A micro servo needs a lid that closes it from below, steadies its circuit board and keeps a tug on the lead away from the solder. Sizes in mm; z from the servo's underside, y from the body's centre.

- It meets a metal case, 12.5 x 22.4, at z 2.7. That case has a recess 10.5 wide and 0.9 deep, from y -9 to 9.4.
- Four screws at x ±4.8, y ±9.9: 1.2 across, heads 1.9 x 0.55 seated at z 1.0. Heads may not stand out below.
- Board: 8.8 wide, underside at z 2.1, soldered to the motor near y -5.8, free at its other end, y 6.6. Components hang beneath it.
- Lead: three wires 1.1 across, side by side, leaving at the +y end.
- Host opening 23 x 13; dry use.
- 100,000 a year.

Holding the lead takes no extra piece here. A sill 1.3 mm long rises to z 1.8, leaving 0.9 mm under the metal case for 1.1 mm wires, so closing the lid squeezes them by 0.2 mm. Beyond the sill, a bay 4.6 mm wide lets the lead out.

The lid is moulded polycarbonate with a 1.0 mm floor and 1.5 degrees of draft, fed through a pin gate in a dimple underneath, where a gate mark can't stand proud. Two lips, 8 mm long, rise 0.6 mm above the rim and find the case's recess.

Two small rests at y 5.4 carry the board's free end at z 2.1, and leave 1.1 mm below the board for its components. The screw heads sit in open corner recesses 1.0 mm deep, so they lie 0.45 mm inside the underside, with 1.7 mm of plastic clamped above them.

The model, in FreeCAD:

```python
"""Bottom cover."""

import math

import FreeCAD as App
import Part
from FreeCAD import Vector

BODY_L = 22.4
BODY_R = 0.5
LOWER_SEAM = 2.7
COVER_W = 12.2
WALL = 1.0
LEAD_IN = 0.2
SCREW_X, SCREW_Y = 4.8, 9.9
SCREW_PLACES = [(sx * SCREW_X, sy * SCREW_Y) for sy in (-1, 1) for sx in (-1, 1)]
DIMPLE_D = 2.1
PIP_D = 0.7
PIP_H = 0.1
CAVITY_W = 10.5
TRAY_DRAFT, TRAY_EDGE_R = 1.5, 0.3
HEAD_ROOM_R, HEAD_SEAT_Z = 1.2, 1.0
HEAD_HOLE_D = 1.3
BAY_W, BAY_Y = 4.6, 9.9
TRAY_POST_R, NOTCH_W, SILL_FROM, SILL_TO = 2.15, 3.6, 9.4, 10.7
REST_W, REST_L, REST_Y = 1.1, 1.0, 5.4  # the board's free end lies on two rests
LIP_Y, LIP_L, LIP_T, LIP_H = 2.0, 8.0, 0.7, 0.6
MOTOR_L = 11.4
MOTOR_Z = 14.5
INSULATOR_T = 0.2  # between the motor's end and the board
BOARD_W = 8.8
BOARD_T = 0.8
BOARD_TOP = MOTOR_Z - MOTOR_L - INSULATOR_T
BOARD_Z = BOARD_TOP - BOARD_T
WIRE_D = 1.1
PINCH = 0.2  # the lead's insulation is squeezed by this between sill and middle case
SILL_Z = LOWER_SEAM - WIRE_D + PINCH


def ring(arcs):
    """Closed wire of three-point arcs joined by straight lines."""
    edges = []
    for arc, following in zip(arcs, arcs[1:] + arcs[:1]):
        edges.append(Part.Arc(*arc).toShape())
        edges.append(Part.makeLine(arc[2], following[0]))
    return Part.Wire(edges)


def rectangle(x, y, z, w, l, r=0):
    """Wire of a rectangle centred on x, y, with corner radius r."""
    if r == 0:
        corners = [(-1, -1), (1, -1), (1, 1), (-1, 1), (-1, -1)]
        return Part.makePolygon([Vector(x + sx * w / 2, y + sy * l / 2, z) for sx, sy in corners])
    arcs = []
    for sx, sy, start in ((1, 1, 0), (-1, 1, 90), (-1, -1, 180), (1, -1, 270)):
        centre = Vector(x + sx * (w / 2 - r), y + sy * (l / 2 - r), z)
        angles = [math.radians(start + a) for a in (0, 45, 90)]
        arcs.append([centre + Vector(r * math.cos(a), r * math.sin(a), 0) for a in angles])
    return ring(arcs)


def drafted(x, y, z, w, l, height, taper, r=0):
    """Rectangular block from level z, narrowing by taper along height."""
    d = abs(height) * math.tan(math.radians(taper))
    end = rectangle(x, y, z + height, w - 2 * d, l - 2 * d, r - d if r else 0)
    return Part.makeLoft([rectangle(x, y, z, w, l, r), end], True, True)


def tray_outline(z, inset):
    """Tray between the screw posts, drawn in by inset."""
    x = COVER_W / 2 - WALL - inset
    y_from, y_to = WALL - BODY_L / 2 + inset, BAY_Y - WALL - inset
    r = TRAY_POST_R + inset
    mid = r * math.sqrt(0.5)
    side = math.sqrt(r**2 - (x - SCREW_X) ** 2)
    front = [
        Vector(SCREW_X - math.sqrt(r**2 - (y_from + SCREW_Y) ** 2), y_from, z),
        Vector(SCREW_X - mid, mid - SCREW_Y, z),
        Vector(x, side - SCREW_Y, z),
    ]
    back = [
        Vector(x, SCREW_Y - side, z),
        Vector(SCREW_X - mid, SCREW_Y - mid, z),
        Vector(SCREW_X - math.sqrt(r**2 - (y_to - SCREW_Y) ** 2), y_to, z),
    ]
    left = [[Vector(-p.x, p.y, p.z) for p in reversed(arc)] for arc in (back, front)]
    return ring([front, back] + left)


def tray_room():
    """What the mould's core forms in the bottom cover."""
    inner_to = BAY_Y - WALL
    inset = (LOWER_SEAM - WALL) * math.tan(math.radians(TRAY_DRAFT))
    tray = Part.makeLoft([tray_outline(LOWER_SEAM, 0), tray_outline(WALL, inset)], True, True)
    # The lead is clamped between this sill and the middle case
    profile = [
        (inner_to - WALL, WALL),
        (SILL_FROM, SILL_Z),
        (SILL_TO + WALL, SILL_Z),
        (SILL_TO + WALL, LOWER_SEAM),
        (inner_to - WALL, LOWER_SEAM),
        (inner_to - WALL, WALL),
    ]
    outline = Part.makePolygon([Vector(-NOTCH_W / 2, y, z) for y, z in profile])
    notch = Part.Face(outline).extrude(Vector(NOTCH_W, 0, 0))
    return tray.fuse(notch).removeSplitter()


room, corner = tray_room(), 4 * HEAD_ROOM_R
cover = drafted(0, 0, LOWER_SEAM, COVER_W, BODY_L, -LOWER_SEAM, TRAY_DRAFT, BODY_R)
cover = cover.makeFillet(TRAY_EDGE_R, [e for e in cover.Edges if e.CenterOfMass.z < 0.001])
# Open corner recesses for the screw heads
for sx in (-1, 1):
    for sy in (-1, 1):
        x, y = sx * (SCREW_X + HEAD_ROOM_R), sy * (SCREW_Y + HEAD_ROOM_R)
        cover = cover.cut(drafted(x, y, HEAD_SEAT_Z, corner, corner, -HEAD_SEAT_Z, -TRAY_DRAFT, HEAD_ROOM_R))
# Bay in which the lead leaves, under the sill and beyond it
for z, y in ((WALL, BAY_Y), (LOWER_SEAM, SILL_TO)):
    cover = cover.cut(drafted(0, y + BAY_W / 2, z, BAY_W, BAY_W, -z, -TRAY_DRAFT, TRAY_EDGE_R))
# Gate dimple
cover = cover.cut(Part.makeCone(DIMPLE_D / 2, DIMPLE_D / 2 - LEAD_IN, LEAD_IN))
cover = cover.fuse(Part.makeCylinder(PIP_D / 2, PIP_H, Vector(0, 0, LEAD_IN - PIP_H))).removeSplitter()
cover = cover.cut(room)
# Lips that find the middle case's recess
for sx in (-1, 1):
    x = sx * (CAVITY_W - LIP_T) / 2
    cover = cover.fuse(drafted(x, LIP_Y, WALL, LIP_T, LIP_L, LOWER_SEAM + LIP_H - WALL, TRAY_DRAFT))
cover = cover.removeSplitter()
# Rests of the board
for sx in (-1, 1):
    cover = cover.fuse(drafted(sx * BOARD_W / 2, REST_Y, WALL, REST_W, REST_L, BOARD_Z - WALL, TRAY_DRAFT))
cover = cover.removeSplitter()
for x, y in SCREW_PLACES:
    cover = cover.cut(Part.makeCylinder(HEAD_HOLE_D / 2, LOWER_SEAM, Vector(x, y, 0)))

result = cover.removeSplitter()
Part.show(result)
```
